- Lines a toy's dark visor, so that light shows only as two eyes of dots. 100,000 a year.
- Datum: neck axis and head underside; x forward, y left, z up.
- Eyes: centres y ±15.5, z 51; five rows of seven dots at 2.5 pitch, without the corners and a pupil of four. Pupil centres: y 11.75 and -19.25, z 49.75.
- Visor: smoked, to be cemented on in front; its back lies 1.5 under the head's skin and gives the outline.
- Light guide: starts 2.7 under the skin. A cone, under 1.5 across, enters each dot. It is located by 2.2 holes at the pupils.
- Face shell: five rib seats, 1.5 x 4.6, about half of each behind the rim. At y ±9, ledges with underside z 62 and rear face x 30.15.
- Eye board: 2.6 screws at y ±28.5, z 53, through a plate whose front is at x 21.5.
- A child pushes the visor with 50 N.

The mask must block light everywhere but at 54 points, so it is moulded in black ABS, 1.1 mm thick, between visor and light guide.

The dots are 1.6 mm holes. They clear the guide's cones and leave 0.9 mm of black between neighbours. All run straight forward, although the face is curved, so that plain pins in one mould half form them.

The light guide needs locating, but a peg in front of it would cast a shadow. Two 2 mm pegs therefore stand behind the pupils, which are dark anyway. They are 5 mm long and guide the plate before its cones reach the holes.

Two hooks, 4 mm wide and 1.2 thick, snap behind the brow's ledges. Bending 0.55 mm over about 9.6 mm strains them by 1.1%, which ABS stands once. Two posts reach back to the plate, and the eye board's screws then hold the mask for good. A push of 50 N goes into the five seats, about half of each: 50/16 mm² = 3.1 MPa.

CAD program (build123d, mm):

```python
"""Dot mask. The visor's black lining, which lets light out only at the dots. It snaps in at the brow, and two posts take the screws of the eye board."""

import functools
import math
from bisect import bisect
from build123d import *

FORE = Vector(1, 0, 0)
UP = Vector(0, 0, 1)
SIDES = (1, -1)  # left, right
DRAFT, SKIN_DRAFT = 0.6, 1.5  # the skin leans in from each seam
PILOT_D = 2.0
BOSS_D = 5.2
HEAD = (-4,
        (4, -22, 22, 44, 22, 62, 56),
        (14, -32.5, 32.5, 55, 34, 60, 56),
        (28, -39.5, 39.5, 55, 43, 58, 56),
        (43, -42, 42, 48, 46, 65, 56),
        (61, -39, 39, 43, 43, 68, 56),
        (77, -26.5, 26.5, 32, 29, 62, 56),
        86.5)
CHIN_DRAFT = 0.8
VISOR_END = 8
VISOR_GAP = 0.1
VISOR_TOP = 68.5
CHEEK_Z = 27
BROW = [(15.5, 62), (17.5, 63.7), (27, 64.3), (34, VISOR_TOP)]  # the visor from the front: y, z
ARCH = [(31, CHEEK_Z), (28.5, 33.5), (22.5, 39), (0, 43.8)]
TEMPLE = [(VISOR_END, 43.5), (21, 38), (27, CHEEK_Z - 1)]  # its rear lower edge from the side: x, z
EYE_Y = 15.5
EYE_Z = 51
DOT_PITCH = 2.5
DOT_D = 1.6
EYE_DOTS = (".#####.", "#######", "#..####", "#..####", ".#####.")  # seen from the front
DOTS = [(s * EYE_Y + (j - 3) * DOT_PITCH, EYE_Z + (2 - i) * DOT_PITCH)
        for s in SIDES for i, row in enumerate(EYE_DOTS) for j, dot in enumerate(row) if dot == "#"]
MASK_FRONT = 1.55
MASK_BACK = 2.65
PUPILS = [(s * EYE_Y - 1.5 * DOT_PITCH, EYE_Z - DOT_PITCH / 2) for s in SIDES]
PEG_D, PEG_L = 2, 5  # behind each pupil a peg of the mask locates the light guide
HOOK_Y, HOOK_X, HOOK_W, HOOK_T, HOOK_BARB = 9, 30, 4, 1.2, 0.65  # two hooks of the mask snap behind the brow, bent 1%
HOOK_Z = BROW[0][1] - VISOR_GAP
HOUSING_X = 20
HOUSING_T = 1.5
VISOR_POST = (28.5, 53)  # y, z


def spline(knots, values):
    """The natural cubic spline through the values, as a function."""
    n, steps = len(knots), [b - a for a, b in zip(knots, knots[1:])]
    bends, carry = [0.0] * n, [0.0] * n
    for i in range(1, n - 1):
        kink = 6 * ((values[i + 1] - values[i]) / steps[i] - (values[i] - values[i - 1]) / steps[i - 1])
        pivot = 2 * (steps[i - 1] + steps[i]) - steps[i - 1] * carry[i - 1]
        carry[i], bends[i] = steps[i] / pivot, (kink - steps[i - 1] * bends[i - 1]) / pivot
    for i in range(n - 2, 0, -1):
        bends[i] -= carry[i] * bends[i + 1]

    def at(t):
        i = min(max(bisect(knots, t) - 1, 0), n - 2)
        b = (t - knots[i]) / steps[i]
        a = 1 - b
        return a * values[i] + b * values[i + 1] + ((a**3 - a) * bends[i] + (b**3 - b) * bends[i + 1]) * steps[i] ** 2 / 6

    return at


def slope(degrees):
    return math.tan(math.radians(degrees))


@functools.cache
def surface(form, side):
    """A point of one half of a form: t runs from tip to tip (0 to pi), s from rim to rim (-1 to 1). It leans in from the rim."""
    first, *rows, last = form
    middle, reach, lean = (first + last) / 2, (last - first) / 2, slope(SKIN_DRAFT)
    places = [math.acos((middle - r[0]) / reach) for r in rows]
    columns = zip(*[((r[1] + r[2]) / 2, (r[2] - r[1]) / 2 / math.sin(t), r[3 + (side < 0)] / math.sin(t), r[5 + (side < 0)] / 100)
                    for r, t in zip(rows, places)])
    centre, wide, high, full = (spline([0, *places, math.pi], [c[0], *c, c[-1]]) for c in columns)

    def point(t, s):
        k, f = 1 - abs(s), full(t)
        b1, b2, b3 = 3 * k * (1 - k) ** 2, 3 * k * k * (1 - k), k**3
        z, across = high(t) * math.sin(t) * (f * b1 + b2 + b3), math.copysign(1 - b3 - (1 - f) * b2, s)
        return Vector(middle - (reach - lean * z) * math.cos(t), centre(t) + across * (wide(t) * math.sin(t) - lean * z), side * z)

    return point


def crown_height(form, side, along, across):
    """How far the skin stands above the parting plane at that place."""
    t, s = math.acos((form[0] + form[-1] - 2 * along) / (form[-1] - form[0])), 0.0
    for k in range(1, 14):
        s += math.copysign(0.5**k, across - surface(form, side)(t, s).Y)
    return abs(surface(form, side)(t, s).Z)


def loft_half(form, side, inset, plane, warp=None):
    """One half of a form as a solid on the plane, its skin moved in by inset. warp(x, z) bows it off the plane."""
    point, step, tip, rows, spots = surface(form, side), 1e-4, 0.03, 28, 14

    def skin(t, s):
        normal = (point(t + step, s) - point(t - step, s)).cross(point(t, min(s + step, 1)) - point(t, max(s - step, -1)))
        return point(t, s) - normal.normalized() * (side * inset)

    def section(i):
        t = tip + (math.pi - 2 * tip) * i / rows
        points = [skin(t, s) for s in (-1, -0.99, *(2 * j / spots - 1 for j in range(1, spots)), 0.99, 1)]
        sag, end = (points[0].Z, points[-1].Z), skin(t, 0).X
        points = [Vector(end if i in (0, rows) else p.X, p.Y, p.Z - sag[2 * j >= len(points)] * (j < 2 or j > spots)) for j, p in enumerate(points)]
        points = [plane.from_local_coords(Vector(p.X, p.Y, warp(p.X, p.Z) if warp else p.Z)) for p in points]
        ways = [(points[1] - points[0]) * 100, (points[-1] - points[-2]) * 100]
        return Wire([Edge.make_spline([points[0], *points[2:-2], points[-1]], ways, parameters=[2 * j / spots for j in range(spots + 1)], scale=False)])

    crown = Shell.make_loft([section(i) for i in range(rows + 1)]).face()
    *tips, one, other = crown.edges().sort_by(SortBy.LENGTH)
    chords = [Edge.make_line(e @ 0, e @ 1) for e in tips]
    if warp:
        base = Face.make_surface_from_curves(one, other if ((one @ 0) - (other @ 0)).length < 5 else other.reversed())
    else:
        base = Face(Wire([one, chords[0], other, chords[1]]))
    return Solid(Shell([crown, base, *(Face(Wire([e, c])) for e, c in zip(tips, chords))]))


FACING = Plane((0, 0, 0), x_dir=UP, z_dir=FORE)  # forms that run upward and part between front and rear


def above(solid, origin, normal):
    return solid.split(Plane(origin, z_dir=normal), Keep.TOP)


def post(start, way, d, length, draft=DRAFT):
    """A round boss or hole, d across at its start, that widens by the draft along its way."""
    plane = Plane(start, z_dir=way)
    return Solid.make_cone(d / 2, d / 2 + length * slope(draft), length, plane) if draft else Solid.make_cylinder(d / 2, length, plane)


def pin(start, way, d, length):
    return post(start, way, d, length, 0)


def lead_in(mouth, way, d, size=0.3):
    """The chamfer at the mouth of a hole that goes in along way."""
    return post(Vector(mouth) + way * (size + 0.1), -way, d - 0.2, size + 0.1, 45)


def block(xs, ys, zs, way=None, draft=DRAFT):
    """A rib or pocket between those limits; with a way, it widens by the draft along it."""
    low, high = (Vector(*(pick(v) for v in (xs, ys, zs))) for pick in (min, max))
    if way is None:
        return Solid.make_box(*(high - low), Plane(low))
    length = abs((high - low).dot(way))
    root, grow = Plane((low + high) / 2 + way * length / 2, z_dir=-way), 2 * length * slope(draft)
    face = Face.make_rect(*(abs((high - low).dot(v)) + grow for v in (root.x_dir, root.y_dir)), root)
    return Solid.extrude_taper(face, -way * length, draft)


def span(middle, size):
    return middle - size / 2, middle + size / 2


def flipped(points):
    return [(-across, up) for across, up in points]


def pilot(mouth, way, depth, d=PILOT_D):
    """The drafted hole in which a tapping screw forms its thread."""
    return post(mouth, way, d + 0.1, depth, -DRAFT) + lead_in(mouth, way, d + 0.1)


@functools.cache
def head_body(side, inset=0.0):
    """The front (1) or rear (-1) half of the head, flat underneath."""
    return above(loft_half(HEAD, side, inset, FACING), (0, 0, inset), UP.rotate(Axis.Y, -side * CHIN_DRAFT))


def outset(points, amount):
    """The corners of a clockwise outline, moved out by that much."""
    corners = [Vector(p) for p in points]
    normals = [UP.cross(b - a).normalized() for a, b in zip(corners, corners[1:] + corners[:1])]
    return [tuple(p + (normals[k - 1] + normals[k]) * amount / (1 + normals[k - 1].dot(normals[k])))[:2] for k, p in enumerate(corners)]


@functools.cache
def visor_window(grow=0.0):
    """The visor's outline, from the front and from the side, as a solid that opens forward."""
    far, reach = 60, 50
    left = [*BROW, (reach, VISOR_TOP), (reach, CHEEK_Z), *ARCH]
    with BuildPart() as window:
        for x in (0, far):
            p = outset(left + flipped(left[-2::-1]), grow + (x - far / 2) * slope(1))
            with BuildSketch(Plane.YZ.offset(x)):
                with BuildLine():
                    Polyline(*flipped(p[1::-1]), *p[:2])
                    for half in (list, flipped):
                        ThreePointArc(*half(p[1:4]))
                        Polyline(*half(p[3:7]))
                        ThreePointArc(*half(p[6:9]))
                    ThreePointArc(*p[8:11])
                make_face()
        loft(ruled=True)
        p = outset([*TEMPLE[::-1], (VISOR_END, 75), (far + 5, 75), (far + 5, 20), (TEMPLE[-1][0], 20)], grow)
        with BuildSketch(Plane.XZ):
            with BuildLine():
                ThreePointArc(*p[:3])
                Polyline(*p[2:], p[0])
            make_face()
        extrude(amount=reach + 5, both=True, mode=Mode.INTERSECT)
    return window.part


def face_normal(y, z):
    left, right, over, under = (crown_height(HEAD, 1, z + up, y + out) for out, up in ((0.5, 0), (-0.5, 0), (0, 0.5), (0, -0.5)))
    return Vector(1, right - left, under - over).normalized()


def under_skin(y, z, depth):
    """The point of the face that lies so deep under the skin."""
    return Vector(crown_height(HEAD, 1, z, y) - depth / face_normal(y, z).X, y, z)


def visor_posts():
    return [Vector(HOUSING_X + HOUSING_T, s * VISOR_POST[0], VISOR_POST[1]) for s in SIDES]


def hook_ways():
    """The room ahead of each barb, through which the mould forms its catch."""
    return [block((HOOK_X, 55), span(s * HOOK_Y, HOOK_W + 0.4), (HOOK_Z, HOOK_Z + 2), FORE) for s in SIDES]


def visor_blank(front):
    return visor_window(-VISOR_GAP) & head_body(1, front)


tip, under = HOOK_X - 2.5, HOOK_Z - HOOK_T
hook = [(tip, under + 0.1), (45, under - 0.1), (45, HOOK_Z + HOOK_BARB), (HOOK_X - 0.5, HOOK_Z + HOOK_BARB), (tip, HOOK_Z - 0.2)]
with BuildPart() as mask:
    add(visor_blank(MASK_FRONT))
    with BuildPart(mode=Mode.SUBTRACT):
        add(head_body(1, MASK_BACK))
        add([*(post(at, FORE, BOSS_D, 20) for at in visor_posts()),
             *(post(under_skin(y, z, MASK_BACK) - FORE * PEG_L, FORE, PEG_D - 0.5, PEG_L + 2, 3) for y, z in PUPILS)], mode=Mode.SUBTRACT)
    with BuildPart():
        with BuildSketch(*(Plane.XZ.offset(s * HOOK_Y) for s in SIDES)):
            Polygon(*hook, align=None)
        extrude(amount=HOOK_W / 2, both=True)
        add(head_body(1, (MASK_FRONT + MASK_BACK) / 2), mode=Mode.INTERSECT)
    add(hook_ways() + [pilot(at, FORE, under_skin(at.Y, at.Z, MASK_BACK + 0.7).X - at.X) for at in visor_posts()], mode=Mode.SUBTRACT)
    add([pin((30, y, z), FORE, DOT_D, 20) for y, z in DOTS], mode=Mode.SUBTRACT)

result = mask.part
```
